- The control column of a checkweigher stands partly behind its stand. Two short arms carry the column's rear half. Design the arm.
- Datum: the rear face of the stand's upper rear rail, a 40 mm square tube. The arm is welded to this face, level with the rail's top.
- A steel strip 25 mm wide and 8 mm thick is welded along the top of rail and arm. It ends 96 mm behind the datum.
- An M8 screw holds the column to the strip 84 mm behind the datum. Its tip comes 3.4 mm out below the strip.
- A plate 36.8 mm square closes the arm's free end.
- The column's back is 105 mm behind the datum, and the arm may not stick out past it.
- Load: the column weighs less than 1000 N. Allow 500 N an arm, at the screw.
- Wiped with damp cloths. 400 arms a year.

An arm that continues a 40 mm rail is simplest as a piece of the same tube: 40 x 40 x 1.5 in 304 stainless, sawn square, welded on and passivated with the stand. Its top then lies level with the rail's, so the strip rests flat on both.

- **Length 100 mm:** it carries the strip to its end at 96 and leaves 4 mm for the weld there. It stops 5 mm inside the column's back.
- **Hole:** an 11 mm hole in the top wall, 84 mm from the rail, makes room for the screw's tip. Without it, the screw would strike the tube before it clamped the column. It also vents the tube, which is welded shut at both ends.
- **Strength:** the arm is most loaded at the rail, where it has no hole. 500 N x 84 mm = 42 000 N mm, and over a section modulus of about 2740 mm³ that is 15 N/mm².

The part in CadQuery (millimetres):

```python
"""Column stub."""

import cadquery as cq

TUBE = 40
TUBE_WALL = 1.5
TUBE_R = 3
STAND_D = 780
STAND_Y0 = -308
STAND_Y1 = STAND_Y0 + STAND_D
STUB_L = 100
STUB_HOLE = 11
PAD_Y = 486
PAD_BOLT_Y = 70


def make_column_stub():
    """Along x about its middle: the rail's rear face lies at x = -50, the arm's top at z = 20.

    The hole on top makes room for the tip of the column's screw, and vents the tube.
    """
    bore = (
        cq.Workplane("XY")
        .box(STUB_L, TUBE - 2 * TUBE_WALL, TUBE - 2 * TUBE_WALL)
        .edges("|X")
        .fillet(TUBE_R - TUBE_WALL)
    )
    tube = cq.Workplane("XY").box(STUB_L, TUBE, TUBE).edges("|X").fillet(TUBE_R).cut(bore)
    hole = (
        cq.Workplane("XY", origin=(PAD_Y + PAD_BOLT_Y - STAND_Y1 - STUB_L / 2, 0, TUBE / 2))
        .circle(STUB_HOLE / 2)
        .extrude(-TUBE_WALL)
    )
    return tube.cut(hole)


result = make_column_stub()
```
